Behind the cabinet wall under each pass-through flap of a laser cutter runs a cross member, one at the front and one at the rear: 800 a year. Heights count from the flap's hinge line, depths from the cabinet's outer face, widths from the middle. The wall is 1.2 mm thick, and the jambs stand 805 mm apart.

- Flap: its lower edge rests 1 mm above the line, on 3 mm rubber pads, centred 11.5 mm deep. Hinge screws, M4: 12.5 mm below, at ±233.5 and ±258.5.
- Front door, at the front only: its opening ends 50 mm below the line. Its rim is 18 mm deep and needs a stop. Latch bolts, 12 x 5 mm, rise 3 mm at ±246, 10.5 mm deep. Two stays, M4, hold the open 2 kg door from 59 mm below, at ±377.5.
- At the rear, a fan begins 71 mm below.

Flap rest, hinge backing, latch keeper and door stop lie within 70 mm of height, so one folded section can do all four jobs. It is 1.2 mm DC01, laser-cut and bent, 803 mm long, and powder-coated after welding. That leaves 1 mm of play at each end: a sill of the full 805 mm has none between the jambs, and jams if it is cut a little long or they are welded a little close.

- The top flange lies 2 mm below the hinge line, so 3 mm pads bring the flap to its 1 mm gap.
- The web lies against the cabinet wall and doubles it to 2.4 mm under the hinges. Its 5.4 mm holes take press-in M4 nuts.
- The lower flange is level with the door opening's top edge, and has 16 x 6 mm slots for the latch bolts.
- A lip 18 mm deep hangs down 16 mm. The door's rim shuts against it, and two 4 mm holes take the studs for the stays.

The rear sill needs neither slots nor lip, but the same part fits there, 5 mm clear of the fan. That saves a second cutting and bending program.

CAD program (build123d, mm):

```python
"""Flap sill. Behind the bar under a flap, about the hinge line: the flap's rest above, keeper and stop of the front door below.
x runs along the sill from its middle, y up from the hinge line, z outward from the cabinet's outer face, so depths are negative."""

from build123d import *

SHEET = 1.2
CLINCH_HOLE = {3: 4.2, 4: 5.4, 5: 6.4}
BUMPER = 3
BAY_LEFT, BAY_RIGHT = 60, 865
BAY_WIDTH = BAY_RIGHT - BAY_LEFT
SILL_PLAY = 1  # between each end and its jamb
HINGE_HOLES = 25
HINGE_GAP = 1
FLAP_HINGE_Z = 756
FLAP_HINGE_SPAN = 492
DOOR_RIM = 18
FRONT_DOOR_LOW, FRONT_DOOR_HEIGHT, FRONT_LATCH_SPAN = 475, 231, 492
BOLT_SLOT = (16, 6)
BOLT_DEPTH = 10.5
DOOR_LIP = 16
STAY_INSET = 25
STAY_DROPS = (9, 50)
CUT = Mode.SUBTRACT


def pair(span, mid=0):
    return [mid - span / 2, mid + span / 2]


def grid(us, vs):
    return [(u, v) for u in us for v in vs]


def outline(points):
    """A polygon; a third number rounds that corner."""
    turning = sum(a[0] * b[1] - b[0] * a[1] for a, b in zip(points, [*points[1:], points[0]]))
    with BuildSketch() as sketch:
        Polygon(*[p[:2] for p in (points if turning > 0 else points[::-1])], align=None)
        for u, v, radius in (p for p in points if len(p) == 3):
            fillet(sketch.vertices().sort_by_distance((u, v, 0))[0], radius)
    return sketch.sketch


def circles(points, d):
    with BuildSketch() as sketch:
        with Locations(*points):
            Circle(d / 2)
    return sketch.sketch


def rectangles(points, width, height, radius=0):
    with BuildSketch() as sketch:
        with Locations(*points):
            RectangleRounded(width, height, radius) if radius else Rectangle(width, height)
    return sketch.sketch


def shifted(points, distance):
    """The line through the points, moved to its left."""
    ways = [(Vector(b[:2]) - Vector(a[:2])).normalized() for a, b in zip(points, points[1:])]
    moved = []
    for p, a, b in zip(points, [ways[0], *ways], [*ways, ways[-1]]):
        mitre = (a + b) * (distance / (1 + a.dot(b)))
        moved.append((p[0] - mitre.Y, p[1] + mitre.X))
    return moved


def folded(points, thick=SHEET):
    """The section of a bent sheet that lies to the left of the points. The inside radius is one thickness, or a point's third number."""
    other = shifted(points, thick)
    near, far = [points[0]], [other[0]]
    for a, p, b, q in zip(points, points[1:], points[2:], other[1:]):
        radius = p[2] if len(p) == 3 else thick
        left = (p[0] - a[0]) * (b[1] - p[1]) > (p[1] - a[1]) * (b[0] - p[0])
        near.append((*p[:2], radius + thick * left))
        far.append((*q, radius + thick * (not left)))
    return outline([*near, points[-1], other[-1], *far[::-1]])


def pad(axis, sketch, start, end, mode=Mode.ADD):
    """Extrudes a sketch between two stations of an axis. The sketch is in y, z for "x"; x, z for "y"; x, y for "z"."""
    plane, way = {"x": (Plane.YZ, Vector(1, 0, 0)), "y": (Plane.XZ, Vector(0, 1, 0)), "z": (Plane.XY, Vector(0, 0, 1))}[axis]
    extrude(Pos(way * min(start, end)) * (plane * sketch), abs(end - start), dir=way, mode=mode)


def pocket(axis, sketch, start, end):
    pad(axis, sketch, start, end, CUT)


def drill(axis, points, d, start, end):
    pocket(axis, circles(points, d), start, end)


def hinge_holes(span, line, side, mid=0):
    """The holes for one leaf of each of two hinges."""
    return [(u, line + side * HINGE_HOLES / 2) for centre in pair(span, mid) for u in pair(HINGE_HOLES, centre)]


def stay_studs(width, level):
    """The studs of a door's two stays, in an opening of that width."""
    return grid(pair(width - 2 * STAY_INSET), [level])


top, low = HINGE_GAP - BUMPER, FRONT_DOOR_LOW + FRONT_DOOR_HEIGHT - FLAP_HINGE_Z
with BuildPart() as part:
    pad("x", folded([(top, -DOOR_RIM), (top, -SHEET), (low, -SHEET), (low, -DOOR_RIM), (low - DOOR_LIP, -DOOR_RIM)]), *pair(BAY_WIDTH - 2 * SILL_PLAY))
    drill("z", stay_studs(BAY_WIDTH, low - STAY_DROPS[0]), 4, -DOOR_RIM - SHEET, -DOOR_RIM)
    drill("z", hinge_holes(FLAP_HINGE_SPAN, 0, -1), CLINCH_HOLE[4], -2 * SHEET, 0)
    pocket("y", rectangles(grid(pair(FRONT_LATCH_SPAN), [-BOLT_DEPTH]), *BOLT_SLOT), low, low + SHEET)

result = part.part
```
